The rib at the inner end of each wing keeps the wing from twisting on its two joiner tubes. When the rotors on a boom pull unequally, up to 390 N m arrives through a hub on the main spar. The rib must turn it into opposite forces at the two spars.

The chord is 635 mm; NACA four-digit section, 13% thick, 3% camber at half chord, trailing edge 1.2 mm thick. Skins are bonded on, with their inner face and glue 0.65 mm below the surface. From the leading edge, and up from the chord line:
- main spar, 50 mm tube: 245, 11.5
- rear spar, 25 mm tube: 455, 14
- two 5 mm spring pins from the hub: 207 and 283, both 11.5
- power plug, 60 × 22 mm with 6 mm corners: 150, 11
- two locking tongues, 20 × 5 mm: 83, 26.8 and 540, 7.8

We need 80 a year. Keep it light.

The spars are 210 mm apart, so 390 N m becomes 1.86 kN up at one and down at the other. The hub's pins, 76 mm apart, carry 5.1 kN each. On a 5 mm pin that is 257 MPa of bearing in 4 mm plate, too much for plywood. I take 7075-T6, which yields at about 500 MPa.

The rib is a flat laser-cut plate, with the pin holes drilled for a true press fit. Between the spars it is a truss with rims of about 7 mm and 6 mm struts. The flattest strut takes about 2.8 kN over 24 mm², or 117 MPa. Bending where struts meet adds to that; I estimate 270 MPa in all, still to be tested. The windows have 4 mm corners.

Tube holes are 0.2 mm over size for glue. Further windows lighten the nose, the plate over the plug and the part behind the rear spar. The rib stops 50 mm short of the trailing edge.

CAD program (build123d, mm):

```python
"""Root rib. Turns the main spar's torque into a pair of forces on the two joiners.
Drawn with x aft along the chord and y up; the origin lies on the chord line, 105 mm behind the leading edge.
The functions for the wing's section call these two y and z, and their x runs along the span."""

import math
from build123d import *

BOND = 0.15
FIT = 0.2  # play of a tab in its slot
SKIN = 0.5
THIN_PLY = 3
THICK_PLY = 6
RIB_PLATE, RIB_RIM, RIB_STRUT, WINDOW_R = 4, 5, 6, 4  # the aluminium ribs that carry the wing's joints, and their windows
LINER, CLOTH, LINER_FROM, LINER_PLAY = 3, 0.3, 0.04, 1.5  # thicknesses; the share of the chord at which they begin; room in a rib's notch
LINING = LINER + BOND + CLOTH
STRIP, NOSE_LAP = 0.8, 12  # rigid strips back the seams of wing, tail and booms; their reach behind a leading edge
CARBON_TUBES = {"main": (50, 46), "main joiner": (46, 41), "rear": (25, 23), "rear joiner": (23, 20), "outer sleeve": (38, 35), "outer spar": (35, 30), "tip spar": (30, 28), "boom": (50, 48), "tail": (48, 46)}
GROUND_TUBES = ("main joiner", "rear joiner", "outer spar", "tip spar", "tail")
GROUND = 0.2
MAIN_TUBE, MAIN_JOINER, REAR_TUBE, REAR_JOINER, OUTER_SLEEVE, OUTER_SPAR, TIP_SPAR, BOOM_TUBE, TAIL_TUBE = (
    (d - less, (d - less - inner) / 2) for name, (d, inner) in CARBON_TUBES.items() for less in [GROUND * (name in GROUND_TUBES)])  # outside diameter and wall
SPRING_PIN = 5
ROOT_X = 286
JOINT_X = 1290
TIP_X = 2900
ROOT_LEAD, TRAIL_Y, SWEEP, INCIDENCE, DROOP, WING_Z = -105, 530, 6.7, 1.6, 0.8, 623
WING_FOIL, TAIL_FOIL, TRAIL_EDGE = (0.13, 0.03), (0.125, 0), 0.6  # thickness and camber; half the trailing edge
JOINT_GAP = 0.6
TIP_SPIGOT = 14
MAIN_SPAR = (140, 11.5)
REAR_SPAR = (350, 14)
HUB_PIN_Y = 38
ROOT_TRUSS = (186, 186, 256, 296, 332)
OUTER_SPAR_AT = (215, 10)
SPAR_SWEEP = 3.4
SLEEVE_RIB_X = 1036
COLLAR_X = 1080
SERVO_RIB_X = 2385
PINS = ((-22, 49), (435, 30))
TONGUE = (20, 5)
TIE_BAR = (20, 3)
BUSH_HIGH = 16.5
POWER_PLUG_AT = (45, 11)
POWER_PLUG = (60, 22)
BOOM_RIB = 20
DROP_WAY = (977, 20, 22, 44)
JUNCTION_COVER_AT = (830, POWER_PLUG_AT[0])
FLAP_CHORD = 85
FLAP_R = 12
HINGE_Z = 8
WEB_AHEAD = 15
LUG_PLATE = 5
LINK = 110
BALL_Z = 19
BALL_WIDE = 6
HORN_Z = BALL_Z - BALL_WIDE / 2 - LUG_PLATE / 2  # along the servo's shaft
SERVO_WINDOW = (84, 76)
COVER_SCREWS = (98, 56)
COVER_SHIFT = 8
BOOM_X = 1012
BOOM_Z = 562
TAIL_CHORD = 320
TAIL_Z = 982
TAIL_FLAT = 170
ELBOW_STUB = 45
SOCKET_STUB = 60
HINGE_Y, TAIL_HINGE_Y = TRAIL_Y - FLAP_CHORD, TAIL_CHORD - FLAP_CHORD
TAIL_PANEL = math.hypot(TAIL_Z - BOOM_Z, BOOM_X - TAIL_FLAT) - ELBOW_STUB - SOCKET_STUB - 2 * BOND
SERVO_X = SERVO_RIB_X + THICK_PLY / 2
ROOT_RIB_X = ROOT_X + JOINT_GAP + RIB_PLATE / 2
WING = Pos(0, 0, WING_Z) * Rot(-INCIDENCE, 0, 0)
OUTER = WING * Pos(JOINT_X, 0, 0) * Rot(0, DROOP, 0) * Pos(-JOINT_X, 0, 0)


def curve(points):
    return Edge.make_spline([Vector(point) for point in points], parameters=list(range(len(points))))


def closed(points):
    """A curve through the points, closed by a straight line."""
    return Wire([curve(points), Edge.make_line(points[-1], points[0])])


def lead_y(x):
    return ROOT_LEAD + (x - ROOT_X) * math.tan(math.radians(SWEEP))


def foil_height(chord, foil, side, u, edge=TRAIL_EDGE):
    """NACA four-digit thickness on a parabolic camber line, at the share u of the chord."""
    half = 5 * foil[0] * (0.2969 * u ** 0.5 - 0.126 * u - 0.3516 * u ** 2 + 0.2843 * u ** 3 - 0.1036 * u ** 4)
    return chord * (4 * foil[1] * u * (1 - u) + side * half) + side * edge * u


def foil_side(lead, chord, foil, side, inset=0, end=None, grow=1, edge=TRAIL_EDGE):
    """y and z of one surface of an aerofoil from its nose to the trailing edge, or to y = end."""
    last = 1 if end is None else (end - lead) / chord
    points = [(lead + inset, 0)]
    for k in range(1, 19):
        u = last * (1 - math.cos(k * math.pi / 36))
        high, ahead, behind = (foil_height(chord, foil, side, v, edge / grow) * grow for v in (u, u * 0.999, u * 1.001))
        turn = math.atan2(behind - ahead, chord * u * 0.002)
        points.append((lead + u * chord + side * inset * math.sin(turn), high - side * inset * math.cos(turn)))
    return points


def foil_loop(lead, chord, foil, inset=0, end=None):
    return foil_side(lead, chord, foil, -1, inset, end)[:0:-1] + foil_side(lead, chord, foil, 1, inset, end)


def foil_face(place, lead, chord, foil, inset=0, end=None):
    return Face(closed([(place * Pos(y, z)).position for y, z in foil_loop(lead, chord, foil, inset, end)]))


def rectangle(x, y, wide, long, radius):
    with BuildSketch() as outline:
        with Locations((x, y)):
            RectangleRounded(wide, long, radius)
    return outline.sketch


def grid(wide, long):
    return [(i * wide / 2, j * long / 2) for i in (1, -1) for j in (1, -1)]


def plate(outline, thick):
    """A flat piece, with its middle plane at z = 0."""
    with BuildPart() as piece:
        extrude(outline, amount=thick / 2, both=True)
    return piece.part


def holes(points, d):
    with BuildSketch() as cut:
        with Locations(*points):
            Circle(d / 2)
    return cut.sketch


def slots(points, wide, high, turn=0):
    with BuildSketch() as cut:
        with Locations(*points):
            Rectangle(wide, high, turn)
    return cut.sketch


def sides(x, y):
    return [(x, y), (-x, y)]


TAIL_HALF = TAIL_PANEL / 2
OUTER_SPAR_LINE = OUTER * Pos(JOINT_X, *OUTER_SPAR_AT) * Rot(0, 0, SPAR_SWEEP)  # its x runs along the spar
COLLAR = OUTER_SPAR_LINE * Pos(COLLAR_X - JOINT_X, 0, 0)
LOCK_SEAT = (WING.inverse() * COLLAR).position
SERVO_AT = (HINGE_Y - LINK, HINGE_Z)
HORN_X = SERVO_X + HORN_Z
SERVO_COVER_AT = (HORN_X, SERVO_AT[0] + COVER_SHIFT)


def wing_height(x, y, side=-1):
    chord = TRAIL_Y - lead_y(x)
    return foil_height(chord, WING_FOIL, side, (y - lead_y(x)) / chord)


END_RIB_X, JOINT_RIB_X = JOINT_X - JOINT_GAP - RIB_PLATE / 2, JOINT_X + JOINT_GAP + THICK_PLY / 2
INNER_BACK, HINGE_BACK = 36, FLAP_CHORD + WEB_AHEAD + THIN_PLY + 10  # a liner ends this far ahead of the trailing edge
LINERS = {"root": (ROOT_RIB_X + RIB_PLATE, BOOM_X - BOOM_RIB / 2 - RIB_PLATE / 2, TRAIL_Y - INNER_BACK),
          "sleeve": (SLEEVE_RIB_X + RIB_PLATE, END_RIB_X - RIB_PLATE, TRAIL_Y - INNER_BACK),
          "outer": (JOINT_RIB_X + THICK_PLY, TIP_X - TIP_SPIGOT - 2, TRAIL_Y - HINGE_BACK),
          "tail": (-TAIL_HALF, TAIL_HALF, TAIL_CHORD - HINGE_BACK)}
TAIL_SERVO_AT = (TAIL_HINGE_Y - LINK, 0)
TAIL_COVER_AT = (0, TAIL_SERVO_AT[0] + COVER_SHIFT)
NUT_ROOM = 16


def cover_room(x, y, way):
    """What a liner leaves free for a cover's window and its four nuts, open to its front (way -1) or rear edge: x, y, width and length of each patch."""
    return [(x, y + way * SERVO_WINDOW[1] / 2, SERVO_WINDOW[0], 2 * SERVO_WINDOW[1]), *((x + u, y + v, NUT_ROOM, NUT_ROOM) for u, v in grid(*COVER_SCREWS))]


LINER_WINDOWS = {"root": [*cover_room(*JUNCTION_COVER_AT, -1), (*DROP_WAY[:2], 4 * NUT_ROOM, DROP_WAY[3] + NUT_ROOM)], "sleeve": [(LOCK_SEAT.X, LOCK_SEAT.Y, NUT_ROOM, NUT_ROOM)],
                 "outer": cover_room(*SERVO_COVER_AT, 1), "tail": cover_room(*TAIL_COVER_AT, 1)}  # of the lower liners


def foil_at(panel, x):
    """Leading edge, chord and section of a panel at x."""
    return (0, TAIL_CHORD, TAIL_FOIL) if panel == "tail" else (lead_y(x), TRAIL_Y - lead_y(x), WING_FOIL)


def chord_share(panel, x, y):
    lead, chord, _ = foil_at(panel, x)
    return max((y - lead) / chord, LINER_FROM / 2)


def under_skin(panel, side, x, first, last, deep, count=20):
    """Points in y and z that lie so deep inside the upper or lower surface at x, between two shares of the chord."""
    (lead, chord, foil), points = foil_at(panel, x), []
    for k in range(count + 1):
        u = (first ** 0.5 + (last ** 0.5 - first ** 0.5) * k / count) ** 2
        high, ahead, behind = (foil_height(chord, foil, side, v) for v in (u, u * 0.999, u * 1.001))
        turn = math.atan2(behind - ahead, chord * u * 0.002)
        points.append((lead + u * chord + side * deep * math.sin(turn), high - side * deep * math.cos(turn)))
    return points


def liner_section(panel, side, x, first, last, top, bottom):
    outer, inner = (under_skin(panel, side, x, first, last, deep) for deep in (top, bottom))
    with BuildSketch() as section_:
        with BuildLine():
            add([curve(outer), curve(inner)])
            Line(outer[0], inner[0])
            Line(outer[-1], inner[-1])
        make_face()
    return section_.sketch


def liner_cuts(panel, side):
    """What is cut out of a liner, square to its face: from x to x, and from y to y. The first cut is its rear edge."""
    x0, x1, back = LINERS[panel]
    windows = [((x - wide / 2, x + wide / 2), (y - long / 2, y + long / 2)) for x, y, wide, long in LINER_WINDOWS[panel]]
    return [((x0 - 1, x1 + 1), (back, back + INNER_BACK + (panel == "outer") * FLAP_R)), *windows * (side < 0)]


def rib_face(panel, x, end, inset=SKIN + BOND, stripped=True, lined=False):
    """A panel's section at x. The nose is set back for its strip, and both edges for the liners, but not at a window of the lower one."""
    lead, chord, foil = foil_at(panel, x)
    with BuildSketch() as rib:
        add(foil_face(Location(), lead, chord, foil, inset, end))
        if stripped:
            nose = slots([(lead, 0)], 2 * (NOSE_LAP + LINER_PLAY), 100)
            add(nose, mode=Mode.SUBTRACT)
            add(nose & foil_face(Location(), lead, chord, foil, inset + STRIP + BOND, end))
        for side in (1, -1) * lined:
            back, thick = LINERS[panel][2], LINER if panel == "tail" else LINING
            windows = [y for (inner, outer), ys in liner_cuts(panel, side)[1:2] if inner < x < outer for y in ys]
            ys = [lead + LINER_FROM * chord, *windows, back]
            for front, rear in zip(ys[::2], ys[1::2]):
                add(liner_section(panel, side, x, chord_share(panel, x, front - LINER_PLAY), chord_share(panel, x, rear + LINER_PLAY), -SKIN, inset + thick), mode=Mode.SUBTRACT)
    return rib.sketch


def lightening(lead, chord, foil, spans, rim=7, lined=0):
    """Slots along the camber line between the given y, as high as the rib's rim and the liners allow."""
    with BuildSketch() as cut:
        for front, back in spans:
            ends = [[foil_height(chord, foil, side, (y - lead) / chord) - lined * side for side in (1, -1)] for y in (front + 8, back - 8)]
            radius = min(top - bottom for top, bottom in ends) / 2 - rim - SKIN
            a, b = ((y, (top + bottom) / 2) for y, (top, bottom) in zip((front + radius, back - radius), ends))
            SlotCenterPoint(((a[0] + b[0]) / 2, (a[1] + b[1]) / 2), b, 2 * radius)
    return cut.sketch


def wing_lightening(x, spans, rim=7, lined=0):
    return lightening(lead_y(x), TRAIL_Y - lead_y(x), WING_FOIL, spans, rim, lined)


def triangle(corners):
    """The window between three struts."""
    with BuildSketch() as window:
        Polygon(*corners, align=None)
        offset(amount=-RIB_STRUT / 2, kind=Kind.INTERSECTION)
        fillet(window.vertices(), WINDOW_R)
    return window.sketch


def truss(x, ys, side):
    """The windows of a metal rib. Its struts meet its two rims in turn at the given y, beginning on that side."""
    ways = [side * (-1) ** k for k in range(len(ys))]
    nodes = [(y, wing_height(x, y, way) - way * RIB_RIM) for y, way in zip(ys, ways)]
    return [triangle(corners) for corners in zip(nodes, nodes[1:], nodes[2:])]


def spar_holes():
    with BuildSketch() as cut:
        add(holes([MAIN_SPAR], MAIN_TUBE[0] + FIT))
        add(holes([REAR_SPAR], REAR_TUBE[0] + FIT))
    return cut.sketch


TONGUE_ZS = [z - BUSH_HIGH - TIE_BAR[1] - FIT - TONGUE[1] / 2 for _, z in PINS]
TAIL_STRIP = 50  # ribs end this far ahead of the trailing edge
HUB_PINS = [(MAIN_SPAR[0] + y, MAIN_SPAR[1]) for y, _ in sides(HUB_PIN_Y, 0)]


def root_windows():
    """Small windows behind the rear spar, over the plug and under the front tongue."""
    return [wing_lightening(ROOT_X, [(370, 418)], RIB_STRUT), rectangle(54, 35, 76, 14, 6), rectangle(-14, -2, 42, 30, 10)]


with BuildSketch() as rib:
    add(rib_face("root", ROOT_RIB_X + RIB_PLATE / 2, TRAIL_Y - TAIL_STRIP, stripped=False))
    add(spar_holes(), mode=Mode.SUBTRACT)
    add(holes(HUB_PINS, SPRING_PIN), mode=Mode.SUBTRACT)
    add(rectangle(*POWER_PLUG_AT, POWER_PLUG[0] + FIT, POWER_PLUG[1] + FIT, 6), mode=Mode.SUBTRACT)
    add(slots([(y, z) for (y, _), z in zip(PINS, TONGUE_ZS)], TONGUE[0] + FIT, TONGUE[1] + FIT), mode=Mode.SUBTRACT)
    add(truss(ROOT_X, ROOT_TRUSS, 1), mode=Mode.SUBTRACT)
    add([*root_windows(), rectangle(-66, 3, 44, 26, 12)], mode=Mode.SUBTRACT)

result = plate(rib.sketch, RIB_PLATE)
```
